- The front end plate of a small frameless motor, between the motor and a strain-wave gear in a dry housing.
- Datum: the gear housing's rear face, Ø71, measured toward the motor.
- Gear side: a fixed ring of Ø59.98 stands out 3 mm, with screw heads 1.65 mm higher. The gear's wave generator turns in its centre.
- Rotor's front bearing: 10 × 19 × 5, from 6 to 11 mm. The rotor's face turns at 11.5 mm.
- Motor side: the stator's carrier has a Ø50.06 bore and seats at 6.5 mm. The winding starts at 8 mm and is open to Ø38.
- Four M3 screws on a 65.5 mm circle, at ±54° and ±126°, run from the carrier into the gear housing.
- At 0°, a Ø2.2 cable passes 32 mm from the axis.
- Gear thrust on the bearing: 62 N. A wave washer behind the rotor's rear bearing also presses the rotor toward the gear, with 90 N. The rotor's air gap is only 0.4 mm.
- 200 a year.

What matters here is alignment: the rotor must run true to the gear on one side and to the stator on the other. The forces are small, so bare 6061-T6, turned from bar, is enough.

A Ø60 recess fits over the gear's fixed ring with 0.02 mm of play and centres the motor on the gear. It is 5 mm deep and clears the screw heads by 0.35 mm. On the other face a spigot of Ø50.02 × 1.2 centres the carrier with 0.04 mm of play.

The bearing sits in a Ø26 boss that reaches inside the winding, which shortens the drive. The boss ends 0.5 mm before the rotor. A 1 mm lip on the gear side of the bearing takes the thrust toward the gear and the wave washer's preload, up to 152 N together. The seat is Ø19.01, so the outer ring can slide as the bearings are preloaded.

A Ø13 notch in the rim lets the cable past.

The part in FreeCAD (millimetres):

```python
"""Motor shield."""

import math
import FreeCAD as App
import Part
from FreeCAD import Vector

LEAD_IN = 0.5  # chamfer on the end of the bearing's boss
SPIGOT_PLAY = 0.04
BOND_GAP = 0.06
SPLINE_D = 60
DRIVE_D = 71
DRIVE_PCD = (DRIVE_D + SPLINE_D) / 2  # the screws of gear housing and motor stand in the middle of the rim
MOTOR_ANGLES = (54, 126)
CHANNEL_D, CHANNEL_R = 13, 37.5  # way for the cable
SHIELD_T, SHIELD_ROOM, SHIELD_SPIGOT_L, SHIELD_BOSS_D, BEARING_LIP, LIP_D = 6.5, 5, 1.2, 26, 1, 16.5
BALL_D = 19
BALL_W = 5
BALL_SEAT_D = BALL_D + 0.01  # the outer rings slide; the wave washer's 90 N outweigh the gear's 62 N of thrust
STATOR_D = 50
CLEARANCE = {2: 2.4, 2.5: 2.9, 3: 3.4, 4: 4.5, 5: 5.5, 6: 6.6}


def mirrored(pcd, angles, z=0):
    turns = [math.radians(side * angle) for side in (1, -1) for angle in angles]
    return [Vector(pcd / 2 * math.cos(a), pcd / 2 * math.sin(a), z) for a in turns]


def half_section(outside, inside):
    """Half section of a round piece. Outside and inside run upward as (diameter, z)."""
    points = [Vector(d / 2, 0, z) for d, z in [*inside, *reversed(outside)]]
    return Part.Face(Part.makePolygon(points + points[:1]))


def land(d, z0, z1, below=0, above=0):
    """An outside diameter from z0 to z1, with a chamfer at either end."""
    return [*[(d - 2 * below, z0)] * bool(below), (d, z0 + below), (d, z1 - above), *[(d - 2 * above, z1)] * bool(above)]


def bore(d, z0, z1, below=0, above=0):
    """An inside diameter from z0 to z1, with a chamfer at either end."""
    return [(2 * d - x, z) for x, z in land(d, z0, z1, below, above)]


STATOR_SEAT_D = STATOR_D + BOND_GAP
SHIELD_SEAT = SHIELD_ROOM + BEARING_LIP
MOTOR_SHIELD = half_section(
    [
        *land(DRIVE_D, 0, SHIELD_T, 0.3, 0.3),
        *land(STATOR_SEAT_D - SPIGOT_PLAY, SHIELD_T, SHIELD_T + SHIELD_SPIGOT_L, above=0.3),
        *land(SHIELD_BOSS_D, SHIELD_T + SHIELD_SPIGOT_L, SHIELD_SEAT + BALL_W, above=LEAD_IN),
    ],
    [*bore(SPLINE_D, 0, SHIELD_ROOM, below=0.3), *bore(LIP_D, SHIELD_ROOM, SHIELD_SEAT), *bore(BALL_SEAT_D, SHIELD_SEAT, SHIELD_SEAT + BALL_W, above=0.3)],
)
# motor screws
SHIELD_SCREWS = [Part.makeCylinder(CLEARANCE[3] / 2, SHIELD_T + 2, mouth) for mouth in mirrored(DRIVE_PCD, MOTOR_ANGLES, -1)]
lead_channel = Part.makeCylinder(CHANNEL_D / 2, SHIELD_T + 2, Vector(CHANNEL_R, 0, -1))

shield = MOTOR_SHIELD.revolve(Vector(0, 0, 0), Vector(0, 0, 1), 360)
shield = shield.cut([*SHIELD_SCREWS, lead_channel])

result = shield.removeSplitter()
Part.show(result)
```
